Design the front end of a printing arm. The arm is a welded steel channel, open at the top: 209.6 mm wide, with a bed 19 mm thick and sides 19 mm thick and 47.6 mm high.

Datum: the arm's underside on its centre line, at the front face of the channel. Along each flank, at the bottom, runs a guide strip 4.76 mm thick and 15.9 mm high; a sliding holder on it must not run off the front. Two rubber buffers with M4 studs sit at x = ±52, z = 57 and face backwards. Together they stop the carriage: 11 J over 7 mm. A cover is screwed on from the front by M6 screws at x = -11, 12 and 35, z = 50. A sensor bracket stands on top at x = 79 to 107, its foot at z = 62.

One for each of 200 machines a year.

One plate across the end of the channel can close it, stop the holder and carry buffers, cover and bracket. It is laser cut from 9.53 mm S235 and welded to the arm.

Its width of 219.1 mm is the arm plus both guide strips, so it covers the strips' ends and the holder runs against it. Its height of 62 mm brings the top edge to the bracket's foot.

The buffers decide the thickness. 11 J over 7 mm is a mean force of 1.57 kN, 38 mm above the bed. Even without help from the channel's sides, that is 60 N m on a plate 171 mm wide, or about 23 N/mm², so there is ample reserve for the peak.

The same 9.53 mm gives full threads for two M4 studs and three M6 screws without nuts, which nobody could reach inside the arm. They are tapped after welding. The plate is tumbled first, as its edges are at hand height.

The model, in build123d:

```python
"""Arm nose. The arm's underside is at z = 67 here, so heights are 67 more than in the brief."""

from build123d import *

Y = Vector(0, 1, 0)
Z = Vector(0, 0, 1)
CUT = Mode.SUBTRACT
INCH = 25.4
PLATE_5 = 4.76
PLATE_10 = 9.53
ARM_W = 8.25 * INCH
ARM_LOW = 67
NOSE_TOP = 129
BUFFER_XS = (-52, 52)
BUFFER_Z = 124
FACE_SCREWS = [(x, 117) for x in (-11, 12, 35)]


def spots(points, way=Z, frame=Location()):
    """A place at each point of the frame, with its z along way."""
    return [frame * Location(Plane(Vector(point), z_dir=way)) for point in points]


def across(width, middle=0):
    return middle - width / 2, middle + width / 2


def block(xs, ys, zs, mode=Mode.ADD):
    with Locations(tuple(sum(span) / 2 for span in (xs, ys, zs))):
        Box(*(abs(span[1] - span[0]) for span in (xs, ys, zs)), mode=mode)


def boss(d, points, way, length, mode=Mode.ADD):
    with Locations(*spots(points, way)):
        Cylinder(d / 2, length, align=(Align.CENTER, Align.CENTER, Align.MIN), mode=mode)


def drill(d, points, way, depth):
    boss(d, points, way, depth, CUT)


with BuildPart() as nose:
    block(across(ARM_W + 2 * PLATE_5), (-PLATE_10, 0), (ARM_LOW, NOSE_TOP))  # closes the holder's ways
    drill(6, [(x, 0, z) for x, z in FACE_SCREWS], -Y, PLATE_10)
    drill(4, [(x, 0, BUFFER_Z) for x in BUFFER_XS], -Y, PLATE_10)

result = nose.part
```
